A fixed wall must hide the gap under a robot's lifting plate. It stands on a deck made of two equal halves that meet at y 0, so make it in two equal halves too; 300 a year.

Datum: robot's middle, deck top. The wall follows the deck's opening, with its outer face at x ±242 and y −508. A safety scanner needs the corner beyond x 124 and y −389 free. A band hanging from the plate moves up and down 9.5 inside that outer face; at full lift its lower edge is 57 up. With the plate down, its underside is 75 up, and a switch edge 6 high sits on the wall.

At each seam a 5 mm strap lies inside. It belongs to one half and has M5 threads for the other, 5 past the seam, 22 and 52.5 up. Expect knocks from cart legs and daily wiping.

Height comes first. The wall must overlap the moving band at full lift, and leave room for the switch edge below the lowered plate. At 65 it overlaps by 8 and keeps 4 free above the switch edge.

Each half is one strip of 1.5 mm stainless 304 with four bends. It runs from the right seam round the front, steps in round the scanner at x 121 and y −386, and ends at the left seam. Turned by half a turn, the same piece makes the rear. The bends stiffen it against knocks, and 8 mm of air remains between it and the moving band.

The free corner has an inside radius of 23.5, the three at the scanner 8.5. Each end stops 0.25 short of the middle, for a seam of 0.5.

One end has two upright slots, 10 x 4, through which the strap is plug welded. The other has two 6 mm holes for the M5 screws, so the halves come apart again. Laser cutting puts all of these in the flat strip.

The part in OpenSCAD (millimetres):

```openscad
// Skirt.

$fn = 96;

SKIN = 1.5;  // thickness of the sheet
SEAM = 0.5;  // between neighbouring covers
DECK_Z = 181;
SKIRT_X = 242;
SKIRT_Y = 508;
SKIRT_TOP = 246;
SKIRT_R = [23.5, 8.5, 8.5, 8.5];  // inside radii: the free corner, and the three at the scanner
SKIRT_NOTCH_X = 121;
SKIRT_NOTCH_Y = 386;
SEAM_SCREW_Y = 5;
SEAM_SLOT_Y = 13;
SEAM_Z = [203, 233.5];
CLEAR_5 = 5.5;
eps = 0.1;

function arc(x, y, r, from, to, steps = $fn / 4) =
    [for (i = [0:steps])
        let (a = from + (to - from) * i / steps)
        [x + r * cos(a), y + r * sin(a)]];

function reversed(points) = [for (i = [len(points) - 1:-1:0]) points[i]];

// Half of the skirt in plan, from the right side round the front and the scanner's notch to the left side.
function skirt_line(inset, gap = SEAM / 2) =
    let (
        x = SKIRT_X,
        y = SKIRT_Y,
        free = SKIRT_R[0] + SKIN,
        front = SKIRT_R[1] + SKIN,
        notch = SKIRT_R[2],
        side = SKIRT_R[3] + SKIN
    )
    concat(
        [[-x + inset, -gap]],
        arc(-x + free, -y + free, free - inset, 180, 270),
        arc(SKIRT_NOTCH_X - front, -y + front, front - inset, 270, 360),
        arc(SKIRT_NOTCH_X + notch, -SKIRT_NOTCH_Y - notch, notch + inset, 180, 90),
        arc(x - side, -SKIRT_NOTCH_Y + side, side - inset, 270, 360),
        [[x - inset, -gap]]
    );

// Hole through a side wall, from its outer face inwards.
module wall_hole(side, y, z, r) {
    translate([side * (SKIRT_X - SKIN / 2), y, z])
        rotate([0, 90, 0])
            cylinder(r = r, h = SKIN + 2 * eps, center = true);
}

module slot(y, z, length, width) {
    hull()
        for (end = [-1, 1])
            wall_hole(1, y, z + end * (length - width) / 2, width / 2);
}

module skirt() {
    difference() {
        linear_extrude(SKIRT_TOP - DECK_Z)
            polygon(concat(skirt_line(0), reversed(skirt_line(SKIN))));

        for (z = SEAM_Z) {
            // plug welds of the strap
            slot(-SEAM_SLOT_Y, z - DECK_Z, 10, 4);

            wall_hole(-1, -SEAM_SCREW_Y, z - DECK_Z, CLEAR_5 / 2 + 0.25);
        }
    }
}

skirt();
```
